The rescue basket at the tip of a toy fire truck's ladder, which a child tilts by hand. Datum: the pivot's axis, with y forward and z up when the basket is level, in mm.

- The pivot is a plastic screw with an 8 shank, across the ladder.
- It swings between two flat lugs on the ladder, 11 apart. The ladder's sides are 20 apart outside and end 7.5 beyond the axis.
- A rubber pad, 5 wide, presses towards the axis from the ladder's side with about 7 N, when met at a radius of 5.9. It must hold the basket's angle.
- It must stand level with the ladder anywhere from 5° below to 69° above horizontal.
- A rung crosses the ladder just above the pivot. Its front face is 1 behind the axis, 6.3 to 8 above it, measured square to the ladder. It may serve as a stop.
- Children lift the ladder by the basket, with up to 4 N.
- Output: 100,000 a year.

Light weight matters at the end of a ladder, and so does a lug that the rubber can grip. I mould the basket in ABS as an open box, about 57 mm wide over its foot band, with walls from 2.4 mm at the floor to 1.7 mm at the rim. The floor is 1.8 mm thick, and the band below it is hollow.

The lug is a round of 11.8 mm, which gives the pad its 5.9 mm radius. With a friction of 0.7, 7 N holds about 0.03 N m. It is 10.8 mm wide, so it has 0.1 mm each side between the ladder's lugs, and bevelled ends lead it in.

Two ears, 2 mm thick, join the lug to the back wall, which starts 11 mm ahead of the axis. Each ear has a sloping face that lies flat on the rung when the basket is tipped 32° above the ladder's line. Notches lower the front and back walls.

The part in CadQuery (millimetres):

```python
"""Basket."""

import cadquery as cq

DRAFT, FINE = 1, 0.5  # degrees; FINE is for the box's inside, its pads and the ears
WALL = 1.8
PLAY = 0.2
SCREW_HOLE = 8.4
LUG_X = 5.5
LUG_D = 12
BASKET_X, BASKET_Y, BASKET_Z, BASKET_R, BAND_X, BAND_END = 26.5, (11, 50), (-8, 28.5), 6, 28.6, 21.5
BAND_FOOT = 1  # the radius of the band's lower edge
BASKET_NOTCHES = [(9.5, 15.5, 17), (9, 19, 23.5)]  # half width at the foot and at the rim, and the foot's height
EAR_STOP = [(1.9, 5), (3.4, 7.4)]  # the face of each ear that meets the end rung
BASKET_EAR_X, BASKET_EAR_Z = (2.9, 4.9), 5
BASKET_RIB_YS, BASKET_RIB_XS, BASKET_RIB_Z = (20, 28, 36, 43), (-15.5, -5, 5, 15.5), 19.5


def block(xs, ys, zs, r=0, taper=FINE):
    """A drafted box; one number for xs or ys is a half width. It narrows towards the end of zs."""
    (x0, x1), (y0, y1) = (v if isinstance(v, tuple) else (-v, v) for v in (xs, ys))
    sketch = cq.Sketch().rect(x1 - x0, y1 - y0)
    if r:
        sketch = sketch.vertices().fillet(r).reset()
    return (
        cq.Workplane("XY", origin=((x0 + x1) / 2, (y0 + y1) / 2, zs[0]))
        .placeSketch(sketch)
        .extrude(zs[1] - zs[0], taper=taper)
    )


def rib(x, y, height):
    """A drafted round rib with a blunt tip."""
    return (
        cq.Workplane("XY", origin=(x, y, 0))
        .circle(2)
        .extrude(height, taper=DRAFT)
        .faces(">Z").edges().fillet(1.5)
    )


def basket_ear():
    rear, foot = BASKET_Y[0], BASKET_Z[0]
    web = (
        cq.Workplane("YZ")
        .polyline([(-1, -5.9), (rear + 1, foot), (rear + 1, BASKET_EAR_Z), *EAR_STOP[::-1]])
        .close()
        .extrude(9)
    )
    return cq.Workplane("YZ").circle(LUG_D / 2).extrude(9).union(web)


(rear, front), (foot, top), middle = BASKET_Y, BASKET_Z, sum(BASKET_Y) / 2

basket = block(BASKET_X, BASKET_Y, (foot, top + 1), BASKET_R, DRAFT)
basket = basket.cut(block(BASKET_X - 2.3, (rear + 2.3, front - 2.3), (top + 1, 0.2), BASKET_R - 2, FINE))
for (low, wide, z), (y0, y1) in zip(BASKET_NOTCHES, ((0, middle), (middle, front + 5))):
    edge = [(low, z), (wide, top), (40, top), (40, top + 2)]
    notch = (
        cq.Workplane("XZ", origin=(0, y1, 0))
        .polyline(edge + [(-x, v) for x, v in reversed(edge)])
        .close()
        .extrude(y1 - y0)
        .edges("|Y")
        .edges(cq.selectors.BoxSelector((-30, -100, 0), (30, 100, 100)))
        .fillet(4)
    )
    basket = basket.cut(notch)
basket = basket.edges().filter(lambda e: e.BoundingBox().zmin > 10).fillet(0.6)

band = (
    block(BAND_X, (rear - 0.8, front + 2), (foot, 0.3), BASKET_R, DRAFT)
    .faces(">Z").edges().fillet(1.2)
    .faces("<Z").edges().fillet(BAND_FOOT)
    .cut(block(BAND_END, (0, rear + 1), (1, foot - 1), taper=2))
)
basket = basket.union(band)

for y in BASKET_RIB_YS:
    side_rib = rib(BASKET_X - 0.5, y, BASKET_RIB_Z).intersect(
        block((BASKET_X - 1.5, 40), 60, (0, top), taper=0)
    )
    basket = basket.union(side_rib).union(side_rib.mirror("YZ"))
for x in BASKET_RIB_XS:
    front_rib = rib(x, front - 0.5, BASKET_RIB_Z - 2).intersect(
        block(40, (front - 1.5, 60), (0, top), taper=0)
    )
    pad = (
        cq.Workplane("XZ", origin=(0, front - 2, 0))
        .polyline([(x - 2.2, 0), (x + 2.2, 0), (x + 2, BASKET_RIB_Z - 1), (x - 2, BASKET_RIB_Z - 1)])
        .close()
        .extrude(2)
        .edges("|Y and >Z")
        .fillet(1.9)
        .intersect(block(30, (front - 2.9, 60), (0, top)))
    )
    basket = basket.union(front_rib).union(pad)

basket = basket.cut(block(BAND_X - WALL, (rear + WALL, front + 2 - WALL), (foot, -1.5), BASKET_R, DRAFT))

ear = basket_ear().intersect(block(BASKET_EAR_X, 20, (foot, 8)))
basket = basket.union(ear).union(ear.mirror("YZ"))

lug_end = LUG_X - PLAY / 2
lug = (
    cq.Workplane("YZ", origin=(-lug_end, 0, 0))
    .circle((LUG_D - PLAY) / 2)
    .extrude(2 * lug_end)
    .faces("|X").edges()
    .chamfer(lug_end - (BASKET_EAR_X[1] - 0.2))  # the lead-in between the ladder's lugs
)
basket = basket.union(lug)
basket = basket.cut(cq.Workplane("YZ", origin=(-9, 0, 0)).circle(SCREW_HOLE / 2).extrude(18))

result = basket
```
